The last gear of a toy's greased gearbox turns a 2.5 mm hexagon steel shaft that passes right through it, and it also keeps that shaft in place endways. From the box's middle plane along the shaft, its mate is a 13-tooth pinion, module 0.5 with a +0.3 profile shift, from −3.5 to 1 mm and 11 mm away; on the same axle a wheel 16.2 mm over its teeth lies from −6 to −3.5 mm. The housing offers 4.5 mm bearing seats from 5.8 to 8.3 mm and from −6.4 to −8.3 mm, their mouths widened by 0.3 mm all round. Torque reaches 57 N mm at stall and speed 107 rpm; 100,000 are needed a year.

Gear, bearing journals and shaft grip are one acetal moulding, since acetal runs well in a plastic housing. The 11 mm centres leave 31 teeth, with a −0.3 shift to suit the pinion. They are 3.8 mm wide and carry 57/7.75 = 7.4 N at stall.

The hexagon carries the torque by its shape. The bore is 0.05 mm tight over the middle 5 mm only, enough to hold the shaft endways, and opens slightly toward both ends so that the core pins release.

Journals of 4.4 mm run in the seats. On the positive side a 5.6 mm hub bears with its shoulder on the housing, so that journal's end, where the mould's gate leaves a mark, never touches the floor. The other hub is 4.8 mm thick, because the neighbouring wheel comes within 2.9 mm of the axis. End play is 0.5 mm. Hollows 1 mm deep in both faces thin the web to 1.8 mm.

CAD program (CadQuery, mm):

```python
"""Output gear."""

from math import acos, cos, degrees, pi, radians, sin, tan
import cadquery as cq

FINE_DRAFT = 0.6
PLAY = 0.2  # chamfer on the journals' ends; the lead-in cones also start this far inside the hole's wall
PRESS = 0.05  # interference of the bore on the shaft, acetal on steel
GRIP_LAND = 5  # straight length of a bore that grips or keys
LEAD_IN = 0.3
MODULE, BACKLASH = 0.5, 0.1
OUTPUT_TEETH = 31
SHIFT = 0.3  # modules, out on the mating pinion and in on this gear, so that the centres stay standard
OUTPUT_Z = (-3, 0.8)
RUN_PLAY = 0.1  # of the journals in their seats, on the diameter
OUTPUT_SEAT_D = 4.5
OUTPUT_HUB_D, OUTPUT_SHOULDER, OUTPUT_END = {1: 5.6, -1: 4.8}, {1: 5.6, -1: 6.2}, {1: 7.4, -1: 8}  # on the positive and negative sides; the housing takes the thrust on the positive shoulder, so the gated end there runs free
OUTPUT_POCKET_D, OUTPUT_POCKET_DEPTH = (5.6, 11.4), 1
SHAFT_AF = 2.5


def polar(length, angle, start=(0, 0)):
    return start[0] + length * cos(radians(angle)), start[1] + length * sin(radians(angle))


def gear_outline(module, teeth, backlash, shift=0):
    """Involute teeth of 20 degrees; the first points along x."""
    pitch = module * teeth / 2
    base, root, tip = pitch * cos(radians(20)), pitch + (shift - 1.25) * module, pitch + (shift + 1) * module
    thickness = (pi / 2 + 2 * shift * tan(radians(20))) * module - backlash / 2

    def half_angle(r):
        pressure = acos(min(base / r, 1))
        return degrees(thickness / (2 * pitch) + tan(radians(20)) - radians(20) - tan(pressure) + pressure)

    radii = (max(base, root), (max(base, root) + tip) / 2, tip)
    outline = cq.Workplane("XY").moveTo(*polar(root, half_angle(root) - 360 / teeth))
    for k in range(teeth):
        turn = 360 * k / teeth
        rising = [polar(r, turn - half_angle(r)) for r in radii]
        falling = [polar(r, turn + half_angle(r)) for r in reversed(radii)]
        outline = outline.lineTo(*polar(root, turn - half_angle(root)))
        if base > root:
            outline = outline.lineTo(*rising[0])
        outline = outline.threePointArc(*rising[1:]).lineTo(*falling[0]).threePointArc(*falling[1:])
        if base > root:
            outline = outline.lineTo(*polar(root, turn + half_angle(root)))
    return outline.close()


def mouth(hole_d, z, width=LEAD_IN):
    """The lead-in of a hole that runs down from z."""
    height = width + PLAY
    return cq.Solid.makeCone(hole_d / 2 - PLAY, hole_d / 2 + width, height, cq.Vector(0, 0, z - height))


def hex_bore(across_flats, length):
    """A bore for the hexagon cross shaft, with a lead-in at both ends."""
    flare = (length - GRIP_LAND) / 2
    across_corners = across_flats / cos(radians(30))
    end_corners = (across_flats + 2 * flare * tan(radians(FINE_DRAFT))) / cos(radians(30))
    flared = (
        cq.Workplane("XY", origin=(0, 0, GRIP_LAND / 2))
        .polygon(6, across_corners)
        .workplane(offset=flare)
        .polygon(6, end_corners)
        .loft()
    )
    return (
        cq.Workplane("XY")
        .polygon(6, across_corners)
        .extrude(GRIP_LAND / 2)
        .union(flared)
        .union(cq.Workplane(obj=mouth(across_flats, length / 2)))
        .mirror("XY", union=True)
    )


length, middle = OUTPUT_END[1] + OUTPUT_END[-1], (0, 0, (OUTPUT_END[1] - OUTPUT_END[-1]) / 2)

gear = gear_outline(MODULE, OUTPUT_TEETH, BACKLASH, -SHIFT).extrude(OUTPUT_Z[1] - OUTPUT_Z[0])
gear = gear.translate((0, 0, OUTPUT_Z[0]))
for z in OUTPUT_Z:
    gear = gear.cut(
        cq.Workplane("XY", origin=(0, 0, z))
        .circle(OUTPUT_POCKET_D[1] / 2)
        .circle(OUTPUT_POCKET_D[0] / 2)
        .extrude(OUTPUT_POCKET_DEPTH, both=True)
    )

# journals and drafted hubs
journal = (OUTPUT_SEAT_D - RUN_PLAY) / 2
profile = {}
for side, face in zip((-1, 1), OUTPUT_Z):
    hub = OUTPUT_HUB_D[side] / 2
    height = OUTPUT_SHOULDER[side] - side * face
    profile[side] = [
        (0, side * OUTPUT_END[side]),
        (journal - PLAY, side * OUTPUT_END[side]),
        (journal, side * (OUTPUT_END[side] - PLAY)),
        (journal, side * OUTPUT_SHOULDER[side]),
        (hub - height * tan(radians(FINE_DRAFT)), side * OUTPUT_SHOULDER[side]),
        (hub, face),
        (journal, face),
    ]
core = cq.Workplane("XZ").polyline(profile[-1] + profile[1][::-1]).close().revolve(360, (0, 0), (0, 1))

result = gear.union(core).cut(hex_bore(SHAFT_AF - PRESS, length).translate(middle))
```
